The battery of a 5 kg quadcopter is strapped onto this piece, which also closes the body. Datum: centre of the electronics stack, x to the tail, mm.

- Pack: 2.7 kg, about 210 by 90, free to slide for balance anywhere behind x = -125. Nothing may stick up there. It presses with 151 N at full thrust.
- Straps are 20 wide; the battery lead must pass down into the body.
- Ten standoffs, 8 across with ends chamfered 0.3 and M4 threads, carry it: (-183, ±33.5), (-130.5, 0), (-78, ±35), (51.5, ±38.5), (129, 0), (273.5, ±27).
- Two upright nose plates, 2 thick with inner faces 52 apart, locate in its underside by tabs 11 long and 1.1 high at x = -202 and -143. Their top edges lie level with the standoffs' ends, and they must not rattle.
- At the tail, an antenna mount begins at x = 279.2 at y = ±16.5, and at x = 287.2 at y = ±33.5.
- 1,000 a year.

Flat, stiff and light over half a metre: 2.5 mm carbon-epoxy sheet, routed.

The seven screws under the pack are countersunk to 8.6 mm, so their heads lie flush. The cone takes 2.2 mm of the 2.5 mm thickness. The three screws ahead of the pack keep plain holes.

Windows lighten the plate between standoffs and pass the straps and the battery lead. The pair above the stack is 51 mm long, for instance. The outline is 77 mm wide at the stack and swells to about 106 mm by the rear side standoffs.

The nose plates' tabs enter blind pockets 1.3 mm deep, which leaves 1.2 mm of sheet above them. This needs a second set-up. Round the two nose standoffs the underside is spot-faced 0.15 mm deep. The plate therefore meets the nose plates first, and the screws pull it down on them, which stops the rattle.

CAD program (FreeCAD, mm):

```python
"""Top plate."""

import math

import FreeCAD as App
import Part
from FreeCAD import Vector

PLATE = 2.5
THIN = 2
CORNER = 1.6  # least inside radius of a routed outline
M4_CLEAR = 4.2
FLAT_HEAD, SINK_RIM = 8, 0.3  # head of DIN 7991 M4: across, and its upright rim
SINK_D = FLAT_HEAD + 2 * SINK_RIM  # the heads lie flush, under the battery
ARM_STANDOFFS = [(-78, 35), (51.5, 38.5)]
NOSE_STANDOFF = (-183, 33.5)
TAIL_STANDOFF = (273.5, 27)
NOSE_PILLAR, TAIL_PILLAR = (-130.5, 0), (129, 0)
TOP_OUTLINE = [(-201, 13, 9), (-214, 21, 1), (-211, 41, 20), (-176, 46.5), (-165, 37, 6), (-104, 35, 70), (-83, 47.5), (-71, 48.5), (-59, 38.5, 14),
               (26, 38.5, 14), (47, 53), (63, 50), (70, 40.5, 10), (104, 36, 80), (126, 35.5), (130, 32.5), (231, 32, 40), (248.5, 42.5),
               (287, 33.5, 1), (279, 16.5, 1), (255, 10.5, 4), (251, 0, 8)]
TOP_WINDOWS = [
    ([(-187, 2.5), (-187, 9.5), (-181, 14), (-148, 19.5), (-135, 2.5)], 2),
    ([(-122, 2.5), (-122, 11), (-117, 19), (-101, 21.5), (-91.5, 8), (-94, 2.5)], 3),
    ([(-16, 2.5), (9.5, 18.5), (9.5, 28), (-41.5, 28), (-41.5, 18.5)], 4),
    ([(47.5, 4), (63, 32.5), (79, 23, 30), (106, 21), (119.5, 4)], 2.5),
    ([(131, 21), (181, 20), (187.5, 11), (186, 7), (160, 7), (156.5, 2.5), (148, 2.5)], 2),
    ([(190.5, 16), (194, 22.5), (238, 22.5), (241, 16), (229.5, 2.5), (201.5, 2.5)], 3),
]
TOP_TRIANGLES = [[(-25, 0, 3.5), (-66.5, 25.5, 5)], [(-7, 0, 3.5), (34.5, 25.5, 5)]]
CAGE_GAP = 52
TABS_X, TAB, RELIEF = (-202, -143), (11, 2.3), 2.2  # the nose plates' tabs: places, length and relief; 2.3 is the height of their lower tabs, not used here
TAB_PLAY = 0.4  # on the length and on the width of a tab's slot, which takes sheet that is up to 0.15 over its thickness
TOP_POCKET = 1.3
PINCH, PINCH_D = 0.15, 8  # spot faces over the nose standoffs: their screws draw the top plate down on the nose plates


def mirrored(places):
    """The places on the far half with their twins on the near half."""
    return [(x, side * y) for x, y in places for side in ((1, -1) if y else (1,))]


def whole(half):
    """A symmetric outline from its far half."""
    return [*half, *((x, -y, *r) for x, y, *r in reversed(half) if y)]


def shape(corners, radius=CORNER):
    """A flat face with rounded corners."""
    points = [Vector(c[0], c[1], 0) for c in corners]
    arcs = []
    for i, (corner, point) in enumerate(zip(corners, points)):
        r = corner[2] if len(corner) > 2 else radius
        back = (points[i - 1] - point).normalize()
        ahead = (points[(i + 1) % len(points)] - point).normalize()
        half_angle = back.getAngle(ahead) / 2
        reach = r / math.tan(half_angle)
        inward = (back + ahead).normalize()
        arcs.append((point + back * reach, point + inward * (r / math.sin(half_angle) - r), point + ahead * reach))
    edges = []
    for i, (start, middle, end) in enumerate(arcs):
        edges.append(Part.LineSegment(arcs[i - 1][2], start).toShape())
        edges.append(Part.Arc(start, middle, end).toShape())
    return Part.Face(Part.Wire(edges))


def windows(halves):
    """Each window on both sides of the centre line."""
    return [shape([(x, side * y, *r) for x, y, *r in corners], radius) for corners, radius in halves for side in (1, -1)]


TOP_BUTTONS = mirrored([NOSE_STANDOFF, NOSE_PILLAR])
TOP_SINKS = mirrored([*ARM_STANDOFFS, TAIL_PILLAR, TAIL_STANDOFF])
TAB_PLACES = mirrored([(x, (CAGE_GAP + THIN) / 2) for x in TABS_X])


def tab_slots():
    """Slots for the nose plates' tabs; a cross slot at each end clears the tab's square corners."""
    length, width = TAB[0] + TAB_PLAY, THIN + TAB_PLAY
    outer, y = length / 2, width / 2
    middle, inner, top = outer - RELIEF / 2, outer - RELIEF, y + RELIEF / 2
    slot = Part.Face(Part.Wire([
        Part.LineSegment(Vector(-inner, y, 0), Vector(inner, y, 0)).toShape(),
        Part.Arc(Vector(inner, y, 0), Vector(middle, top, 0), Vector(outer, y, 0)).toShape(),
        Part.LineSegment(Vector(outer, y, 0), Vector(outer, -y, 0)).toShape(),
        Part.Arc(Vector(outer, -y, 0), Vector(middle, -top, 0), Vector(inner, -y, 0)).toShape(),
        Part.LineSegment(Vector(inner, -y, 0), Vector(-inner, -y, 0)).toShape(),
        Part.Arc(Vector(-inner, -y, 0), Vector(-middle, -top, 0), Vector(-outer, -y, 0)).toShape(),
        Part.LineSegment(Vector(-outer, -y, 0), Vector(-outer, y, 0)).toShape(),
        Part.Arc(Vector(-outer, y, 0), Vector(-middle, top, 0), Vector(-inner, y, 0)).toShape(),
    ]))
    return [slot.translated(Vector(*place, 0)) for place in TAB_PLACES]


part = shape(whole(TOP_OUTLINE)).extrude(Vector(0, 0, PLATE))
for window in [*windows(TOP_WINDOWS), *(shape(whole(half)) for half in TOP_TRIANGLES)]:
    part = part.cut(window.extrude(Vector(0, 0, PLATE)))
for slot in tab_slots():
    part = part.cut(slot.extrude(Vector(0, 0, TOP_POCKET)))
for x, y in mirrored([NOSE_STANDOFF]):
    part = part.cut(Part.makeCylinder(PINCH_D / 2, PINCH, Vector(x, y, 0)))
for x, y in TOP_BUTTONS + TOP_SINKS:
    part = part.cut(Part.makeCylinder(M4_CLEAR / 2, PLATE, Vector(x, y, 0)))
sink_depth = (SINK_D - M4_CLEAR) / 2
for x, y in TOP_SINKS:
    part = part.cut(Part.makeCone(M4_CLEAR / 2, SINK_D / 2, sink_depth, Vector(x, y, PLATE - sink_depth)))

result = part.removeSplitter()
Part.show(result)
```
